Under a robotic mower the cutter's motor housing moves up and down through a hole in the chassis deck. The gap round it must stay closed to water and clippings. Heights count from the deck's top face.

- Deck: 3 mm thick, 110 mm hole; below it a well at least 136 mm wide. Six screw bosses, 8.8 mm in diameter on a 126 mm circle, hang in the well down to -12 mm and leave 117 mm between them.
- Housing: 76.2 mm diameter, slightly tapered. The part may grip 9 mm of it, whose upper edge moves from -60 to -20 mm, with -40 mm in the middle.
- A 5 mm wide band clamp goes round the grip.
- On the deck a clamp ring leaves a 1.6 mm gap, and 1.25 mm under a bead at 112.6 to 115.6 mm diameter. It stands on six feet, 7.4 mm in diameter, on a 126 mm circle.
- Little resistance to the height drive.
- Rain, dew, splashing; 20,000 a year.

A sliding seal on a housing covered in wet grass would wear, so I choose a folded sleeve that is fixed at both ends. EPDM stands weather and stays soft in the cold. The mould's two halves close round a mandrel, from which the sleeve is stripped.

I mould it at mid-height, so it has to give only 20 mm each way. Two outward folds, and a shoulder below the flange, run between 44 and 53 mm inner radius, with a 1.2 mm wall. From the cuff to the top of the flange the wall measures about 67 mm along its folds. At the lowest position it has to span about 62 mm, so it never pulls tight. As moulded the folds take up 34 mm, so at the highest they have 14 mm to lie in; their five flanks, 1.2 mm each, and the four gaps of 1 mm between them fill 10 mm of it.

At sharp corners the rubber would crack as the folds open and close. So I round each corner, also those at cuff and shoulder, to 0.5 mm on its hollow side and 1.7 mm on the other, which keeps the 1.2 mm wall.

The lower end is a plain cuff for the band clamp. The upper end is a flat flange, 1.6 mm thick, which the clamp ring's bead squeezes by 0.35 mm, or 22 %. Six holes of 7.6 mm let the ring's feet stand on the deck, so the screws can't crush the rubber.

CAD program (build123d, mm):

```python
"""Bellows, as moulded at mid-height. The origin lies on its axis, 97 mm below the deck's top face, and z points up. The cup is the motor housing."""

import math
from functools import cache
from build123d import *

CUT = 40
CUP_Z = 45
CUP_D = 76
WELL_R = 72
DECK_Z = 137
DECK_SCREW_R = 63
BELLOWS_R, BELLOWS_FOLDS, BELLOWS_WALL, BELLOWS_FLANGE, CUFF_Z = (43, 53), 3, 1.2, 1.6, (48, 57)
FOLD_R = (0.5, 0.5 + BELLOWS_WALL)  # on a fold's hollow side and on the other, so that the wall keeps its thickness


def winding(corners):
    return math.copysign(1, sum(a[0] * b[1] - b[0] * a[1] for a, b in zip(corners, corners[1:] + corners[:1])))


def grown(corners, by, z=0.0):
    """The corners (x, y) or (x, y, radius) of a polygon that is grown all round: each as its point and its radius."""
    points, hand, moved = [Vector(c[0], c[1], z) for c in corners], winding(corners), []
    for k, (corner, point) in enumerate(zip(corners, points)):
        a, b = (point - points[k - 1]).normalized(), (points[(k + 1) % len(points)] - point).normalized()
        r = max(corner[2] + by * hand * math.copysign(1, a.cross(b).Z), 0.3) if len(corner) > 2 and corner[2] else 0
        moved.append((point + Vector(a.Y + b.Y, -a.X - b.X) * (by * hand / (1 + a.dot(b))), r))
    return moved


def outline(corners, z=0.0, grow=0.0):
    """A polygon at height z with rounded corners, grown all round by grow."""
    points, marks = [Vector(c[0], c[1], z) for c in corners], []
    for k, (point, r) in enumerate(grown(corners, grow, z)):
        a, b = (points[k] - points[k - 1]).normalized(), (points[(k + 1) % len(points)] - points[k]).normalized()
        half = math.acos(max(-1, min(1, a.dot(b)))) / 2
        marks.append((point - a * r * math.tan(half), point + (b - a).normalized() * r * (1 / math.cos(half) - 1), point + b * r * math.tan(half)) if r else (point,))
    edges = []
    for mark, following in zip(marks, marks[1:] + marks[:1]):
        if len(mark) == 3:
            edges.append(Edge.make_three_point_arc(*mark))
        if (following[0] - mark[-1]).length > 1e-5:
            edges.append(Edge.make_line(mark[-1], following[0]))
    face = Face(Wire(edges))
    return face if winding(corners) > 0 else -face


def section(corners, y=0.0, grow=0.0):
    """The same in side view: corners are (x, z), or (radius, z) for a revolve."""
    return Plane.XZ * outline(corners, -y, grow)


def oblong(x0, x1, y0, y1, r=0):
    return [(x0, y0, r), (x1, y0, r), (x1, y1, r), (x0, y1, r)]


def slope(degrees):
    return math.tan(math.radians(degrees))


def polar(r, degrees):
    return r * math.cos(math.radians(degrees)), r * math.sin(math.radians(degrees))


def spaced(r, count, first=0):
    return [polar(r, first + 360 * k / count) for k in range(count)]


DECK_PATTERN = spaced(DECK_SCREW_R, 6)


def cup_r(z):
    return CUP_D / 2 + (z - CUP_Z) * slope(0.8)


def bellows_line():
    """The inner face, from the cuff on the cup up to the deck."""
    small, large = BELLOWS_R
    low, high = CUFF_Z[1] + 1, DECK_Z - CUT - 5
    step = (high - low) / (2 * BELLOWS_FOLDS - 1)
    return [(cup_r(CUFF_Z[0]), CUFF_Z[0]), (cup_r(low), low), *[((large, small)[k % 2], low + (k + 1) * step) for k in range(2 * BELLOWS_FOLDS - 1)]]


def walled(line, wall):
    """The outer face of a thin wall whose inner face is this line."""
    points = [Vector(*p) for p in line]
    ways = [(b - a).normalized() for a, b in zip(points, points[1:])]
    return [tuple(p + Vector(a.Y + b.Y, -a.X - b.X) * (wall / (1 + a.dot(b))))[:2] for p, a, b in zip(points, ways[:1] + ways, ways + ways[-1:])]


def rounded(line, radii):
    """A face of the folded wall, its corners rounded by the two radii in turn; its ends stay sharp."""
    return [line[0], *[(*p, radii[k % 2]) for k, p in enumerate(line[1:-1])], line[-1]]


@cache
def make_bellows():
    deck = DECK_Z - CUT
    line = [*bellows_line(), (BELLOWS_R[1], deck + BELLOWS_FLANGE)]
    with BuildPart() as bellows:
        revolve(section([*rounded(line, FOLD_R[::-1]), *rounded(walled(line, BELLOWS_WALL), FOLD_R)[::-1]]), Axis.Z)
        revolve(section(oblong(BELLOWS_R[1] + 0.5, WELL_R - 3, deck, deck + BELLOWS_FLANGE)), Axis.Z)
        with Locations(*DECK_PATTERN):
            Hole(3.8)
    return bellows.part


result = make_bellows()
```
